Inside a robot's elbow, four lines (two of 8 mm, two of 6) come down a fixed tube, 28 outside, and must leave it sideways as an upright band 28 high that coils loosely round this part while the hub about it turns by ±150 degrees. On the elbow's axis, with heights from the hub's underside, a cover closes the hub at 0, its chamber is 176 across with a roof at 85, a plain bearing of 32 bore sits from 93 to 113, the tube ends at 78, and screw heads under the roof begin at a radius of 53.5. Where they flex, the lines may not bend tighter than 5 diameters (R 40 for the 8 mm lines, R 30 for the 6 mm ones), a small M4 clip with its screw at height 36 holds the inner end of the band, which lies from height 1 to 29, the coil's torque is about 0.5 N m, and 24 are needed a year.

The drum gives the coil its smallest radius. At 72 across, an 8 mm line lying on it bends at R 40, just what is allowed, and a 6 mm line at R 39, where R 30 would do. The drum passes inside the screw heads.

I turn it from aluminium in one piece with its neck. The neck is 31.9 across and runs in the plain bearing, so the coil's side pull goes into the hub and doesn't bend the tube. The tube is bonded into a 28.1 bore, 34 long; neck and bore are turned in one chucking so that the drum runs true.

Below the tube's end the drum is hollow, 60 inside, to give the lines room to turn outward. A flat cut, 16 from the axis, opens the wall for them up to the drum's own roof at 78, so that no edge bears on the inside of their bend. Sharp, the mouth's upright edges would chafe the lines, the inner ones at 58 degrees most of all, so all four have a radius of 1. The clip's M4 thread sits in the remaining wall, 75 degrees round from the mouth. The drum stands 2 above the cover and 2 below the roof, so neither rubs. The band's lowest line, one of 8 mm, has its middle at height 5. On a drum that ended there it would bear on the lower edge and chafe as the coil winds up, so the drum reaches down to height 2, and its full face begins at 2.5.

CAD program (CadQuery, mm):

```python
"""Coil drum. It hangs on the elbow's cable tube, and its neck runs in the hub's bush. The lines come out of its mouth, toward +x."""

import cadquery as cq

FOREARM_H = 105
FOREARM_Z = 2626
HUB_PAD = 4
ELBOW = dict(tube=(2704, 2992))
TUBE_D = 28
COIL_DRUM_D, COIL_DRUM_WALL, COIL_DRUM_Z, COIL_BUSH = 72, 6, (2, 83), (32, 36, 20)  # heights in the hub count from its underside
COIL_MOUTH, COIL_MOUTH_R, COIL_MOUTH_ANGLE = 16, 1, -75  # a flat that opens the drum's wall up to its roof: from the axis, its edges' radius, and from the inner clip
COIL_CLIP_Z = 36

HUB_TOP = FOREARM_H + HUB_PAD
COIL_DRUM_BORE, COIL_NECK_D, COIL_NECK_Z = COIL_DRUM_D - 2 * COIL_DRUM_WALL, COIL_BUSH[0] - 0.1, (ELBOW["tube"][0] - FOREARM_Z, HUB_TOP + 3)

mouth = cq.Workplane("XY", origin=(COIL_MOUTH, -COIL_DRUM_D, 0)).box(
    COIL_DRUM_D - COIL_MOUTH, 2 * COIL_DRUM_D, COIL_DRUM_Z[1], centered=False
)

wall = (
    cq.Workplane("XY", origin=(0, 0, COIL_DRUM_Z[0]))
    .circle(COIL_DRUM_D / 2)
    .circle(COIL_DRUM_BORE / 2)
    .extrude(COIL_NECK_Z[0] - COIL_DRUM_Z[0])
    .cut(mouth)
    .edges("|Z")
    .fillet(COIL_MOUTH_R)  # the mouth's upright edges, which the lines touch
    .faces("<Z")
    .edges()
    .chamfer(0.5)
)

neck = (
    cq.Workplane("XY", origin=(0, 0, COIL_NECK_Z[0]))
    .circle(COIL_NECK_D / 2)
    .extrude(COIL_NECK_Z[1] - COIL_NECK_Z[0])
)

roof = (
    cq.Workplane("XY", origin=(0, 0, COIL_NECK_Z[0]))
    .circle(COIL_DRUM_D / 2)
    .extrude(COIL_DRUM_Z[1] - COIL_NECK_Z[0])
    .faces(">Z")
    .edges()
    .chamfer(0.5)
    .union(neck)  # with the neck
    .faces(">Z")
    .workplane(origin=(0, 0, 0))
    .hole(TUBE_D + 0.1)
    .faces(">Z")
    .edges()
    .chamfer(0.5)
)

clip_hole = (
    cq.Workplane("YZ", origin=(COIL_DRUM_D / 2, 0, COIL_CLIP_Z))
    .circle(4 / 2)
    .extrude(-2 * COIL_DRUM_WALL)
    .rotate((0, 0, 0), (0, 0, 1), -COIL_MOUTH_ANGLE)
)

result = wall.union(roof).cut(clip_hole)
```
